Seven grooved rollers bend copper tube left and right to straighten it. This part guides the slides that carry them and holds their adjusting knobs.

Datum: tube axis at the row's middle; x along the tube, y forward, z down.
- Slides: 29.9 wide, 36 long, 16.9 thick, upper faces at z 25. Centres: y 27.35 at x ±45 and ±135; y -27.35 at x 0 and ±90. Travel: 5 mm toward the tube, 3 mm away.
- A 16 mm spacer rises from each slide to its roller. Rollers end at z 12.
- Knobs: M8 studs along y at z 33.5. Grips come within 81 mm of the axis, with 6.8 mm lock nuts.
- Plate below, at z 42: M8 threads at y -48, x ±45 and ±135; 9 mm holes at y 46, x 0 and ±90.
- Room: x -173 to 172.
- Load: 900 N outward per roller, at z 0.
- 120 a year.

One block holds all seven slideways, so the rollers' spacing is set in a single clamping. It is milled from C45 flat, 340 x 120 x 22 mm; C45 is harder than mild steel, and the slides rub on it.

Each pocket is 30 x 44 mm and 17 mm deep, open below, which gives the slide its 8 mm of travel and 0.1 mm of play. Corners of 4.5 mm radius let an 8 mm cutter finish them. A 5 mm web remains above, with a slot 18 mm wide for the spacer. The roller pushes 33.5 mm above the slide's middle and tries to tip it; the web and the plate below hold it level.

The edges lie 60 mm from the tube. That leaves 11.6 mm of M8 thread outside each pocket to take the 900 N, and room for the lock nut.

Four counterbored holes and three blind M8 threads fix the plate. They all sit in solid metal beside the pockets.

The model, in build123d:

```python
"""Horizontal body."""

from collections import namedtuple
from math import ceil
from build123d import *

def both(size, middle=0):
    return middle - size / 2, middle + size / 2


def corners(u, v):
    return [(u[0], v[0]), (u[1], v[0]), (u[1], v[1]), (u[0], v[1])]


def tap_drill(size, pitch=None):
    return ceil(10 * (size - (pitch or PITCH[size])) - 0.1) / 10


RIGHT = (1, 0, 0)
BACK = (0, 1, 0)
UP = (0, 0, 1)
DOWN = (0, 0, -1)
TUBE_D = 12.7
CORNER_R = 3.2  # milled pockets
CLEAR = {3: 3.4, 4: 4.5, 5: 5.5, 6: 6.6, 8: 9, 10: 11}  # ISO 273
COUNTERBORE = {4: 8, 5: 10, 6: 11, 8: 15, 10: 18}
PITCH = {3: 0.5, 4: 0.7, 5: 0.8, 6: 1, 8: 1.25, 10: 1.5, 12: 1.75}
Bank = namedtuple("Bank", "name x depth pitch length edges screw_y studs seam")
SHORT_STUD = 50
FLAT_BANK = Bank("horizontal", 730, DOWN, 90, 340, (-60, 60), -48, (SHORT_STUD, SHORT_STUD), None)
BANK_ROLLERS = 7
ROLLER_ROOT = 42
ROLLER_OFFSET = (ROLLER_ROOT + TUBE_D) / 2
BODY_Z = (20, 42)
REAR_SCREW_Y, REAR_THREAD = (-15, 46), 16
SLIDE_W, SLIDE_L, SLIDE_R, SLIDE_Z, AXLE_SLOT_W = 30, 36, 4.5, (25, BODY_Z[1]), 18
SLIDE_IN, SLIDE_OUT, ADJUSTER_Z = 5, 3, sum(SLIDE_Z) / 2


def at(point, z=UP, x=None):
    """A place: the piece's origin at point, its Z and X along the given ways."""
    return Location(Plane(tuple(point), x_dir=x or (BACK if abs(z[0]) == 1 else RIGHT), z_dir=z))


def on(axis, level, points):
    """Points of a face across an axis (X: y, z; Y: x, z; Z: x, y), in space."""
    return [{"X": (level, u, v), "Y": (u, level, v), "Z": (u, v, level)}[axis] for u, v in points]


def across(axis, level):
    return {"X": Plane.YZ.offset(level), "Y": Plane.XZ.offset(-level), "Z": Plane.XY.offset(level)}[axis]


def push(sketch, axis, span, mode=Mode.ADD):
    extrude(sketch.sketch, span[1] - span[0], dir={"X": RIGHT, "Y": BACK, "Z": UP}[axis], mode=mode)


def prism(axis, outline, span, radius=0, mode=Mode.ADD):
    """An outline across an axis, extruded over a span of that axis."""
    with BuildSketch(across(axis, span[0])) as sketch:
        Polygon(*outline, align=None)
        if radius:
            fillet(sketch.vertices(), radius)
    push(sketch, axis, span, mode)


def block(x, y, z, mode=Mode.ADD):
    prism("Z", corners(sorted(x), sorted(y)), sorted(z), mode=mode)


def pocket(axis, u, v, span, radius=CORNER_R):
    prism(axis, corners(sorted(u), sorted(v)), span, radius, Mode.SUBTRACT)


def slots(axis, points, width, travel, span, angle=0):
    with BuildSketch(across(axis, span[0])) as sketch:
        with Locations(*points):
            SlotCenterToCenter(travel, width, rotation=angle)
    push(sketch, axis, span, Mode.SUBTRACT)


def bosses(points, way, d, length, mode=Mode.ADD):
    with Locations(*[at(point, way) for point in points]):
        Cylinder(d / 2, length, align=(Align.CENTER, Align.CENTER, Align.MIN), mode=mode)


def holes(points, way, d, depth):
    """Drilled, reamed or tapped holes; a thread is drawn at its major diameter."""
    bosses(points, way, d, depth, Mode.SUBTRACT)


def blind_threads(points, way, size, depth, pitch=None):
    """Tapped to a depth; the core is drilled two pitches further."""
    pitch = pitch or PITCH[size]
    holes(points, way, size, depth)
    holes(points, way, tap_drill(size, pitch), depth + 2 * pitch)


def sunk_holes(points, way, size, depth, sink=None):
    """Clearance holes, counterbored for ISO 4762 heads."""
    holes(points, way, CLEAR[size], depth)
    holes(points, way, COUNTERBORE[size], sink or size + 1)


def roller_row(bank):
    """Each roller's place along the tube, and its side of it."""
    return [((k - BANK_ROLLERS // 2) * bank.pitch / 2, (-1) ** k) for k in range(BANK_ROLLERS)]


def body_screws(bank):
    return [(x, bank.screw_y) for x, side in roller_row(bank) if side > 0]


def rear_screws(bank):
    """Through the plate into the body: along one edge, and at the ends of a seam."""
    row = roller_row(bank)
    return [(x, REAR_SCREW_Y[1]) for x, side in row if side < 0] + [(x, REAR_SCREW_Y[0]) for x, _ in (row[0], row[-1]) if bank.seam]


def slide_rooms(x, side):
    """The spans of a slide's pocket and of its axle's slot."""
    inner, outer = both(SLIDE_L, ROLLER_OFFSET)
    near, far = both(AXLE_SLOT_W, ROLLER_OFFSET)
    return [(both(width, x), (side * start, side * end), z) for width, start, end, z in (
        (SLIDE_W, inner - SLIDE_IN, outer + SLIDE_OUT, SLIDE_Z),
        (AXLE_SLOT_W, near - SLIDE_IN, far + SLIDE_OUT, (BODY_Z[0], SLIDE_Z[0])))]


bank = FLAT_BANK
edges = FLAT_BANK.edges

with BuildPart() as part:
    block(both(bank.length), edges, BODY_Z)
    for x, side in roller_row(bank):
        slide, (_, slot, web) = slide_rooms(x, side)
        pocket("Z", *slide, SLIDE_R)
        slots("Z", [(x, sum(slot) / 2)], AXLE_SLOT_W, SLIDE_IN + SLIDE_OUT, web, 90)
        holes([(x, side * ROLLER_OFFSET, ADJUSTER_Z)], (0, side, 0), 8, max(bank.edges))
    sunk_holes(on("Z", BODY_Z[0], body_screws(bank)), UP, 8, BODY_Z[1] - BODY_Z[0])
    blind_threads(on("Z", BODY_Z[1], rear_screws(bank)), DOWN, 8, REAR_THREAD)

result = part.part
```
